The deck closes the base frame of an indoor delivery robot (1,000 a year) and carries the goods body. Origin at its centre, y rearward, mm.

- Below: side frames with M5 threads at (±136, ±104) and (±154, ±104). The same screws hold the body's feet; 28 kg laden.
- Buffers push up with 52 N each at (±120, −170), M6.
- Top cover, M4 from above: (0, ±210), (±126, −187), (±198, ±77), (±222, ±21), (±114, ±216). It has plugged 22 mm holes at (±160, −149), which go on through the deck.
- Lidar: centre, M3 on a 54 square, lead downward.
- Connector pedestal: (−148, 159), long side at 133°, M3 63.5 apart, cables through it.
- Camera bracket underneath: (±22, −182), M4.
- Lead clips: 4.8 holes at (±86, −32).
- Plugs to reach from above: x ±80, y 85 to 195; and x ±62, y −139.

The covers leave 238 on the axes and 272 on the diagonals; at the front, a recess 150 wide comes in to y = −228.

Everything lands on one level, so a flat plate does the job, and a laser cuts all its holes in one setting. I take 3 mm 5052-H32 aluminium: steel would weigh nearly three times as much, and indoors the aluminium needs no coating.

The buffers set the worst bending, since they sit ahead of the side frames: 52 N x 66 mm on about 120 mm of plate gives 19 MPa, far below yield.

The outline is a bulging square of arcs, 466 mm across, which stays inside the covers. A 190 mm notch back to y = −220 clears the recess by 8 mm.

A 170 x 118 mm window opens over the rear boards, and a 190 x 50 mm slot over the front plugs; both also let air through. The cover's 16 screws get pressed-in M4 nuts, because the underside is closed by then. Two 22 mm holes lie at (±160, −149).

CAD program (CadQuery, mm):

```python
"""Deck."""

import math
import cadquery as cq

CLEAR = {2: 2.4, 3: 3.4, 4: 4.5, 5: 5.5, 6: 6.6}  # clearance holes, ISO 273
NUT_HOLE = {3: 4.2, 4: 5.4, 5: 6.4, 6: 8.7}  # holes for self-clinching nuts and standoffs
TAB_X, TAB_Y = 114, 216
COVER_SCREWS = [(0, -210), (0, 210), (126, -187), (-126, -187)] + [(i * x, j * y) for x, y in ((198, 77), (222, 21), (TAB_X, TAB_Y)) for i in (1, -1) for j in (1, -1)]
PLUG_X = 160
PLUG_Y = -149
PLUG_HOLE = 22
CASTOR_X, CASTOR_FRONT = 120, -170  # the swivels of the robot's front castors; a buffer hangs over each one
THICK = 3
DECK_HALF = 233
DECK_NOTCH = (190, 220)
DECK_WINDOW = (170, 118)  # over the controller and the computer, for plugging them
FOOT_SCREW_X = (136, 154)
TRUNK_XY = (-148, 159)
TRUNK_TURN = 133
TRUNK_PITCH = 63.5
TRUNK_BACK = (57.7, 10.7, 4.5)
LEAD_X = 86
CLIP_Y = -32
CLIP_HOLE = 4.8
POST_Y = 104
STRAP_Y = 140
LIDAR_PITCH = 54
LIDAR_HOLE = 18
DEPTH_PITCH = 44
DEPTH_SCREW_Y = -182
SIDES = (1, -1)
CORNERS = [(i, j) for j in (-1, 1) for i in SIDES]


def sin(degrees):
    return math.sin(math.radians(degrees))


def cos(degrees):
    return math.cos(math.radians(degrees))


def grid(width, length, middle=(0, 0)):
    return [(middle[0] + i * width / 2, middle[1] + j * length / 2) for i, j in CORNERS]


def cushion(half):
    """The bulging square in arcs, for the plates that lie inside the covers."""
    side, corner = 4.4 * half, 0.56 * half
    turn = 45 - math.degrees(math.asin((side - half) * sin(45) / (side - corner)))
    x, y = half - side + side * cos(turn), side * sin(turn)
    ends = [(x, -y), (x, y), (y, x), (-y, x), (-x, y), (-x, -y), (-y, -x), (y, -x), (x, -y)]
    outline = cq.Workplane("XY").moveTo(*ends[0])
    for k in range(8):
        outline = outline.radiusArc(ends[k + 1], -(corner if k % 2 else side))
    return outline.close()


def rounded(width, length, radius):
    """A cutter for a window with rounded corners."""
    return cq.Workplane("XY").box(width, length, THICK, centered=(True, True, False)).edges("|Z").fillet(radius)


FOOT_SCREWS = [p for x in FOOT_SCREW_X for p in grid(2 * x, 2 * POST_Y)]
BUFFERS = [(s * CASTOR_X, CASTOR_FRONT) for s in SIDES]
TRUNK_SCREWS = [(TRUNK_XY[0] + s * TRUNK_PITCH / 2 * cos(TRUNK_TURN), TRUNK_XY[1] + s * TRUNK_PITCH / 2 * sin(TRUNK_TURN)) for s in SIDES]
DEPTH_SCREWS = [(s * DEPTH_PITCH / 2, DEPTH_SCREW_Y) for s in SIDES]
LEAD_CLIPS = [(s * LEAD_X, CLIP_Y) for s in SIDES]

deck = (
    cushion(DECK_HALF)
    .extrude(THICK)
    .cut(rounded(DECK_NOTCH[0], 40, 8).translate((0, -DECK_NOTCH[1] - 20, 0)))  # room for the depth camera's recess
    .pushPoints([(0, -135)])
    .slot2D(190, 50)
    .cutBlind(THICK)  # air from the electrics, and a way to the power board's plugs
    .cut(rounded(*DECK_WINDOW, 10).translate((0, STRAP_Y - 1, 0)))
    .cut(
        rounded(TRUNK_PITCH - 12, TRUNK_BACK[1], 3)
        .rotate((0, 0, 0), (0, 0, 1), TRUNK_TURN)
        .translate((*TRUNK_XY, 0))
    )  # for the trunk's cables
)

for d, places in (
    (NUT_HOLE[4], COVER_SCREWS),
    (CLEAR[5], FOOT_SCREWS),
    (CLEAR[6], BUFFERS),
    (CLEAR[4], DEPTH_SCREWS),
    (CLEAR[3], grid(LIDAR_PITCH, LIDAR_PITCH) + TRUNK_SCREWS),
    (LIDAR_HOLE, [(0, 0)]),
    (CLIP_HOLE, LEAD_CLIPS),
    (PLUG_HOLE, [(s * PLUG_X, PLUG_Y) for s in SIDES]),
):
    deck = deck.pushPoints(places).circle(d / 2).cutBlind(THICK)

result = deck
```
